- Right-hand support and tilt-drive case of a hand-cranked tilting rotary table; 300 a year.
- Datum: tilt axis, 175 mm above the machine table, and the base's vertical end face. "Out" is away from the base.
- Base end face: 300 mm wide at its foot, cut away within 103 mm of the axis and, 32 mm wide for the lower hook, down to 121 mm below it.
- Trunnion: 64 mm, to 45 mm out. Its 97 mm worm wheel, 40 to 60 mm out, goes in from outside.
- Vertical 33 mm worm: 50 mm out, 59.2 mm forward, inserted from below; M38 × 1.5 plug. Its shaft carries the 34.4 mm wheel that the input drives, 67 mm down.
- Input shaft: 26.7 mm out, 67 mm down; its 30 mm bush seats 182 mm forward.
- Two 20 mm hook bolts, 104 mm from the axis, one straight down, one forward and 15.5° below horizontal. Each pulls 16.7 kN, pressing a 184 mm steel ring on the inner face to hold 438 N m.
- Vernier on the inner face, 92 to 107 mm forward.
- M10 lifting eye behind, 114 mm down.
- Fluid grease inside, coolant and chips outside.

The housing has to keep three shafts true to each other, hold grease and take 33 kN of hook pull. I chose cast iron, sand cast, stress relieved and then machined. Iron also gives the steel ring a good face to rub on.

The block is 75 mm deep. A 100 mm chamber, bored from outside, lets the wheel in with 1.6 mm to spare all round and leaves 38 mm of bore for the trunnion. A 3 mm recess takes a flush cover. One of the cover's M3 holes, 65 mm forward and 6 mm below the axis, breaks 1.6 mm into the worm's bore, so that screw goes in with sealant on its thread; dry, it would let grease creep out.

The worm's bore is 36 mm at the bottom and 34 mm around the thread. It ends blind at the top, so grease can't leak out there.

Eight M10 screws hold the housing to the base. Two 8 mm dowels stand 247 mm apart; if they took the tilt torque alone, each would see 438 / 0.247 = 1.8 kN, or 35 MPa in shear.

Two cored pockets, 57 mm deep from the inner face, take out iron and leave 18 mm behind them. With top corners 71 and 57 mm below the axis, the rear one would come within 75 mm of it, where the base is cut away, and coolant and chips would collect in it behind the ring. So its top corners lie 112 and 90 mm below the axis; the base's end face covers it with 6 mm to spare beside the cut for the lower hook and 8 mm along the top, less a 0.5 mm chamfer on each edge.

The part in build123d (millimetres):

```python
"""Gear housing. Both tilt stages run in fluid grease; cover, bush and plug go on with sealant.

The origin lies on the machine table, 175 mm below the tilt axis and 166 mm inward of the base's end face.
x points out, y to the rear and z up."""

from functools import cache
from math import acos, asin, atan2, cos, degrees, hypot, pi, radians, sin, tan
from build123d import *

DRAFT, STOCK = 1.2, 3
TIGHT = 0.02
PITCH = {3: 0.5, 4: 0.7, 5: 0.8, 6: 1, 8: 1.25, 10: 1.5, 12: 1.75, 20: 1, 38: 1.5}
OILWAY_D = 5
BREAK = 0.5
CENTRE_H = 175
SPAN = 166
HOUSING_X = 241
FRONT_Y = -175
REAR_Y = 125
CHEEK_R = 75
HOUSING_SCREWS = [(-141, 133), (-86, 72), (-86, 24), (-161, 18), (3, 24), (72, 22), (91, 75), (104, 24)]
HOUSING_DOWELS = [(-159, 70), (86, 100)]
COVER_D = 142
COVER_T = 3
CHAMBER_X = 204
CHAMBER_D = 100
REAR_EYE_Z = 58
EYE_BOSS = 12
EYE_BOSS_D = 30
BARREL_END = 152
TRUNNION_D = 64
LEFT_OIL_X = -179
RIGHT_OIL_X = 185
HOOK_R = 104
HOOK_D = 20
HOOK_ANGLES = (195.5, 270)


class Drive:
    """A right-handed worm and its throated wheel, 20 degree pressure angle."""
    def __init__(self, module, teeth, starts, worm_d, worm_l, face, backlash):
        self.module, self.teeth, self.starts = module, teeth, starts
        self.worm_d, self.worm_l, self.face, self.backlash = worm_d, worm_l, face, backlash

    @property
    def helix(self): return degrees(asin(self.starts * self.module / self.worm_d))
    @property
    def pitch(self): return pi * self.module / cos(radians(self.helix))
    @property
    def lead(self): return self.starts * self.pitch
    @property
    def wheel_d(self): return self.teeth * self.pitch / pi
    @property
    def centres(self): return (self.wheel_d + self.worm_d) / 2
    @property
    def worm_tip(self): return self.worm_d + 2 * self.module
    @property
    def worm_root(self): return self.worm_d - 2.5 * self.module
    @property
    def wheel_tip(self): return self.wheel_d + 2 * self.module
    @property
    def wheel_outside(self): return self.wheel_tip + 0.6 * self.module
    @property
    def ratio(self): return self.starts / self.teeth

    def gap(self, d):
        """Width of the worm's groove at diameter d."""
        return self.pitch / 2 + (d - self.worm_d) * tan(radians(20))


class Bearing:
    """A thrust ball bearing, ISO 104. It centres on its shaft, and floats in its seat."""
    def __init__(self, bore, d, height, washer=3):
        self.bore, self.d, self.height, self.washer = bore, d, height, washer

    @property
    def seat(self): return self.d + 0.5


FIRST = Drive(1.5, 20, 2, 16, 24, 12, 0.1)
TILT = Drive(2.5, 36, 1, 28, 32, 20, 0.1)
INPUT_BEARING = Bearing(15, 28, 9)
TILT_BEARING = Bearing(12, 26, 9)
TILT_X, INPUT_Z, BOSS_Y, BUSH_D, BUSH_L, BUSH_FLANGE = 216, 108, -182, 30, 38, (56, 12)
SHAFT_BORE = 36
SHAFT_TOP = 17
PLUG_Z = 3
PLUG_D = 38
NOSE_D = 10
INPUT_X = TILT_X - FIRST.centres


def polar(r, angle):
    return r * cos(radians(angle)), r * sin(radians(angle))


def circle(r, count, start=0):
    return [polar(r, start + 360 * k / count) for k in range(count)]


def frame(origin, x, z):
    return Plane(origin, x_dir=x, z_dir=z).location


def on(place, points):
    return [place * Pos(*point) for point in points]


def level(z, down=False):
    """The plane at height z, looking up or down."""
    return Pos(0, 0, z) * Rot(180 * down, 0, 0)


def side(x):
    """The plane at x that looks to the right; its axes are y and z."""
    return Plane.YZ.offset(x).location


def shoulder(y, z):
    """Where the straight edge that rises from (y, z) runs into the round top of the housing."""
    angle = atan2(z - CENTRE_H, y) + acos(CHEEK_R / hypot(y, z - CENTRE_H)) * (1 if y > 0 else -1)
    return CHEEK_R * cos(angle), CENTRE_H + CHEEK_R * sin(angle)


def rear_face(x, z):
    """A place on the sloping back of the housing."""
    y_top, z_top = shoulder(REAR_Y, 0)
    return frame((x, REAR_Y + (y_top - REAR_Y) * z / z_top, z), (1, 0, 0), (0, y_top, z_top - CENTRE_H))


HOOKS = [side(BARREL_END) * Pos(0, CENTRE_H) * Rot(0, 0, a) * Pos(HOOK_R, 0) * Rot(0, 0, 180) for a in HOOK_ANGLES]
TILT_SHAFT = Pos(TILT_X, -TILT.centres, CENTRE_H) * Rot(0, 0, 90)
INPUT = frame((INPUT_X, -TILT.centres, INPUT_Z), (1, 0, 0), (0, -1, 0))
BOSS_Z = -BOSS_Y - TILT.centres
BOSS = INPUT * Pos(0, 0, BOSS_Z)
PLUG = Pos(TILT_X, -TILT.centres, PLUG_Z)
RIGHT_EYE = rear_face(INPUT_X, REAR_EYE_Z) * Pos(0, 0, EYE_BOSS)
TILT_OILERS = [Pos(x, 0, CENTRE_H) * Rot(-55, 0, 0) * level(CHEEK_R) for x in (LEFT_OIL_X, RIGHT_OIL_X, TILT_X)]  # the last two are in this housing, for the trunnion and the gears
TILT_VERNIER = frame((SPAN, 0, CENTRE_H), (0, -1, 0), (-1, 0, 0))
VERNIER_SCREWS = [(102, -5), (102, 5)]
BUSH_SCREWS = circle(21, 3, 90)
COVER_SCREWS = circle(65, 4, 5)


class Holes:
    """Like holes. The z of each place points out of the metal."""
    def __init__(self, places, d, depth, kind="drill", counterbore=None, countersink=None):  # or tap, ream, bore
        self.places, self.d, self.depth = places, d, depth
        self.kind, self.counterbore, self.countersink = kind, counterbore, countersink

    @property
    def core(self):
        """Diameter and depth of the hole under a thread."""
        return round(self.d - PITCH[self.d], 1), self.depth + 3 * PITCH[self.d]

    @property
    def seats(self):
        """Where the screws' heads bear."""
        return [place * Pos(0, 0, -self.counterbore[1] if self.counterbore else 0) for place in self.places]


AXIS_AT = [(0, CENTRE_H)]
HOUSING_HOLES = {
    "cover": Holes(on(side(HOUSING_X), AXIS_AT), COVER_D, COVER_T, "bore"),
    "chamber": Holes(on(side(HOUSING_X), AXIS_AT), CHAMBER_D, HOUSING_X - CHAMBER_X, "bore"),
    "trunnion": Holes(on(side(CHAMBER_X), AXIS_AT), TRUNNION_D, CHAMBER_X - SPAN + 1, "bore"),
    "plug": Holes([PLUG * Rot(180, 0, 0)], PLUG_D, 25, "tap", (PLUG_D + 5, 4)),
    "shaft": Holes([PLUG * Rot(180, 0, 0)], SHAFT_BORE, INPUT_Z + FIRST.face - PLUG_Z, "bore"),
    "worm room": Holes([PLUG * Rot(180, 0, 0)], TILT.worm_tip + 1, CENTRE_H + SHAFT_TOP + 1 - PLUG_Z, "bore"),
    "bearing": Holes([TILT_SHAFT * level(SHAFT_TOP, True)], TILT_BEARING.seat, TILT_BEARING.height, "bore"),
    "shaft end": Holes([TILT_SHAFT * level(SHAFT_TOP + TILT_BEARING.height, True)], TILT_BEARING.bore, 10, "ream"),
    "boss face": Holes([BOSS * level(STOCK)], BUSH_FLANGE[0] + 4, STOCK, "bore"),
    "bush seat": Holes([BOSS], BUSH_D, BUSH_L + INPUT_BEARING.height + 2, "bore"),
    "input": Holes([BOSS], 24, BOSS_Z + 18, "bore"),
    "input end": Holes([INPUT * Pos(0, 0, -18)], NOSE_D, 17, "ream"),
    "bush": Holes(on(BOSS, BUSH_SCREWS), 5, 12, "tap"),
    "hooks": Holes([hook * Pos(0, 0, HOUSING_X - BARREL_END) for hook in HOOKS], HOOK_D, HOUSING_X - SPAN + 1, "ream", (36, 2)),
    "screws": Holes(on(side(HOUSING_X), HOUSING_SCREWS), 11, HOUSING_X - SPAN + 1, counterbore=(18, 11)),
    "dowels": Holes(on(side(HOUSING_X), HOUSING_DOWELS), 8, HOUSING_X - SPAN + 1, "ream"),
    "cover screws": Holes(on(side(HOUSING_X - COVER_T) * Pos(0, CENTRE_H), COVER_SCREWS), 3, 6, "tap"),  # the front one breaks into the worm's bore, so its screw takes sealant
    "vernier": Holes(on(TILT_VERNIER, VERNIER_SCREWS), 3, 9, "tap"),
    "eye face": Holes([RIGHT_EYE * level(STOCK)], 34, STOCK, "bore"),
    "eye": Holes([RIGHT_EYE], 10, 20, "tap"),
    "oilers": Holes(TILT_OILERS[1:], 6 - TIGHT, 7, "ream"),
    "trunnion oilway": Holes(TILT_OILERS[1:2], OILWAY_D, CHEEK_R - TRUNNION_D / 2 + 1),
    "gear oilway": Holes(TILT_OILERS[2:], OILWAY_D, CHEEK_R - CHAMBER_D / 2 + 1),
}
RING_T = SPAN - BARREL_END
HOOK_PIN_SLOT, HOOK_PIN_DEPTH = [(-2.53, 0, 2), (2.53, 0, 2), (2.53, -17, 2), (-2.53, -17, 2)], 9  # keeps a hook bolt from turning


def outline(points, plane=Plane.XY):
    """A face through (u, v) or (u, v, corner radius)."""
    with BuildSketch(plane) as sketch:
        with BuildLine():
            Polyline([p[:2] for p in points], close=True)
        make_face()
        for u, v, *radius in points:
            if radius and radius[0]:
                fillet(sketch.vertices().sort_by_distance((u, v))[0], radius[0])
    return sketch.sketch


def half_section(points):
    """Half section of a turned piece, through (diameter, z), (diameter, z, chamfer) or (diameter, z, 0, radius)."""
    with BuildSketch(Plane.XZ) as sketch:
        add(Plane.XZ.to_local_coords(outline([(d / 2, z, *rest[1:]) for d, z, *rest in points], Plane.XZ)))
        for d, z, *rest in points:
            if rest and rest[0]:
                chamfer(sketch.vertices().sort_by_distance((d / 2, z))[0], rest[0])
    return sketch.sketch


def drill(table):
    for holes in table.values():
        steps = [(holes.d, holes.depth), holes.counterbore, holes.core if holes.kind == "tap" else None]
        with Locations(*[place * Pos(0, 0, 1) for place in holes.places]):
            for d, depth in filter(None, steps):
                Cylinder(d / 2, depth + 1, align=(Align.CENTER, Align.CENTER, Align.MAX), mode=Mode.SUBTRACT)
        if holes.countersink:
            with Locations(*holes.places):
                CounterSinkHole(holes.d / 2, holes.countersink / 2, holes.depth, 90)


def faces_at(part, *places):
    return [face for place in places for face in part.faces().filter_by(Plane(place)) if abs(Plane(place).to_local_coords(face.center()).Z) < 0.001]


def rims(part, *places):
    """The square outside edges of the flat faces at some places, with the mouths of all but small holes."""
    edges = set()
    for face in faces_at(part, *places):
        down = face.normal_at() * -0.1
        for edge in (edge for wire in face.wires() if wire.length > 50 for edge in wire.edges()):
            if not all(part.is_inside(edge @ 0.5 + down + way * down.cross(edge % 0.5)) for way in (-2, 2)):
                edges.add(edge)
    return part.edges().filter_by(lambda edge: edge in edges)


def bevel(face, edges):
    """Breaks the edges in which a machined face meets drafted walls."""
    up = face.normal_at()
    for edge in edges:
        out = (edge % 0.5).cross(up)
        out *= 1 if out.dot(edge @ 0.5 - face.center()) > 0 else -1
        with Locations(frame(edge @ 0.5 - (up + out) * BREAK / 2, edge % 0.5, up + out)):
            Box(edge.length + 4, 4, 2, align=(Align.CENTER, Align.CENTER, Align.MIN), mode=Mode.SUBTRACT)


def cheek_outline(x, front, foot):
    """The end view of the housing: its front edge, round top and sloping back."""
    rise, fall = shoulder(*front[-1][:2]), shoulder(REAR_Y, 0)
    back = REAR_Y + (fall[0] - REAR_Y) * foot / fall[1]
    with BuildSketch(Plane.YZ.offset(x)) as sketch:
        with BuildLine():
            Polyline(fall, (back, foot), (FRONT_Y, foot), *front, rise)
            ThreePointArc(rise, (0, CENTRE_H + CHEEK_R), fall)
        make_face()
        for corner in front:
            fillet(sketch.vertices().sort_by_distance(corner)[0], 6)
    return sketch.sketch


def boss(place, d, length):
    """A round boss with machining stock on its face."""
    add(place * Solid.revolve(half_section([(0, -length), (d, -length), (d, STOCK - 1), (0, STOCK)]).face(), 360, Axis.Z))


def housing_cores():
    """Two pockets, which the base's end face covers."""
    with BuildPart() as cores:
        for pocket in ([(-147, 32, 10), (-101, 32, 10), (-101, 84, 10), (-147, 84, 10)], [(22, 38, 10), (76, 38, 10), (70, 85, 10), (22, 63, 10)]):
            extrude(outline(pocket, Plane.YZ.offset(SPAN - STOCK)), 60, dir=(1, 0, 0), taper=2)
        fillet([edge for face in cores.faces().group_by(Axis.X)[-1] for edge in face.edges()], 5)
    return cores.part


@cache
def housing_casting():
    with BuildPart() as casting:
        parting = cheek_outline(INPUT_X, [(FRONT_Y + 8, 136)], PLUG_Z - STOCK)
        extrude(parting, HOUSING_X - INPUT_X, dir=(1, 0, 0), taper=DRAFT)
        fillet(casting.faces().sort_by(Axis.X)[-1].edges(), 2.5)
        extrude(parting, INPUT_X - SPAN + STOCK, dir=(-1, 0, 0), taper=DRAFT)
        boss(BOSS, BUSH_FLANGE[0], 26)
        boss(RIGHT_EYE * Rot(0, 0, 90), EYE_BOSS_D, EYE_BOSS + 4)
        fillet(casting.edges(Select.NEW), 3)
        chamber = half_section([(0, STOCK), (CHAMBER_D - 2 * STOCK - 2.5, STOCK, 0, 3), (CHAMBER_D - 2 * STOCK, HOUSING_X - CHAMBER_X), (0, HOUSING_X - CHAMBER_X)])
        revolve(side(CHAMBER_X) * Pos(0, CENTRE_H) * chamber, Axis((0, 0, CENTRE_H), (1, 0, 0)), mode=Mode.SUBTRACT)
        add(housing_cores(), mode=Mode.SUBTRACT)
    return casting.part


with BuildPart() as housing:
    add(housing_casting())
    split(bisect_by=Plane.YZ.offset(SPAN))
    split(bisect_by=Plane.XY.offset(PLUG_Z))
    for hook in HOOKS:
        extrude(hook * level(RING_T) * outline(HOOK_PIN_SLOT), HOOK_PIN_DEPTH, dir=(1, 0, 0), mode=Mode.SUBTRACT)
    drill(HOUSING_HOLES)
    plug_mouth = rims(housing.part, level(PLUG_Z)).filter_by(GeomType.CIRCLE)
    chamfer(rims(housing.part, side(SPAN), side(HOUSING_X), BOSS, RIGHT_EYE) + plug_mouth, BREAK)
    foot = faces_at(housing.part, level(PLUG_Z))[0]
    bevel(foot, [edge for edge in foot.outer_wire().edges() if edge.length > 10 and edge.center().X > SPAN + 2 * BREAK])

result = housing.part
```
